An infrared stereo camera sits low in the front cover of a serving robot, and it needs a window that lets infrared through but hides the camera from guests. The camera's front is 5 mm behind the window's seat. With the camera's axis as datum, the opening in the cover runs from 13 mm below to 15 mm above, 65 mm wide at the bottom and 88 mm at the top.

Round it is a flat recess that starts 19 mm below the axis, 74 mm wide there, and widens to 108 mm at 21 mm above. The window gets wiped daily and brushed by shoes. We need 3,000 a year.

A flat pane needs no mould, so I cut it by laser from 1.5 mm acrylic sheet that looks black but passes infrared. The sheet's own surface is better optically than a small moulding's, and another outline would cost only a new cutting file.

The outline follows the opening with 4 mm of overlap all round, enough for a strip of adhesive that stays out of the view. That makes it 36 mm high, with straight edges that would meet 70 mm apart at the bottom and 100 mm apart at the top. It leaves 2 mm to the recess below and about 2.6 mm at the sides, so it drops in without trimming.

The corners are rounded to 7 mm at the bottom and 5 mm at the top, since sharp corners in acrylic chip and start cracks.

CAD program (OpenSCAD, mm):

```openscad
// Nose window.

$fn = 96;

NOSE_WINDOW = [[-35, -17, 7], [35, -17, 7], [50, 19, 5], [-50, 19, 5]];  // x, y, corner radius
WINDOW_T = 1.5;

function unit(v) = v / norm(v);

// The arc of radius r that rounds corner p, between the corners before and after it.
function corner_arc(before, p, after, r) =
    let (
        a = unit(p - before),
        b = unit(after - p),
        turn = atan2(cross(a, b), a * b),
        centre = p + (b - a) * r / sin(turn),
        start = atan2(a.y, a.x) - 90,
        steps = ceil($fn * turn / 360)
    )
    [for (i = [0 : steps])
        let (h = start + turn * i / steps)
        centre + r * [cos(h), sin(h)]];

// The face inside counter-clockwise corners.
module outline(corners) {
    n = len(corners);
    points = [for (c = corners) [c.x, c.y]];
    polygon([
        for (k = [0 : n - 1])
            each corner_arc(points[(k + n - 1) % n], points[k], points[(k + 1) % n], corners[k][2])
    ]);
}

linear_extrude(WINDOW_T)
    outline(NOSE_WINDOW);
```
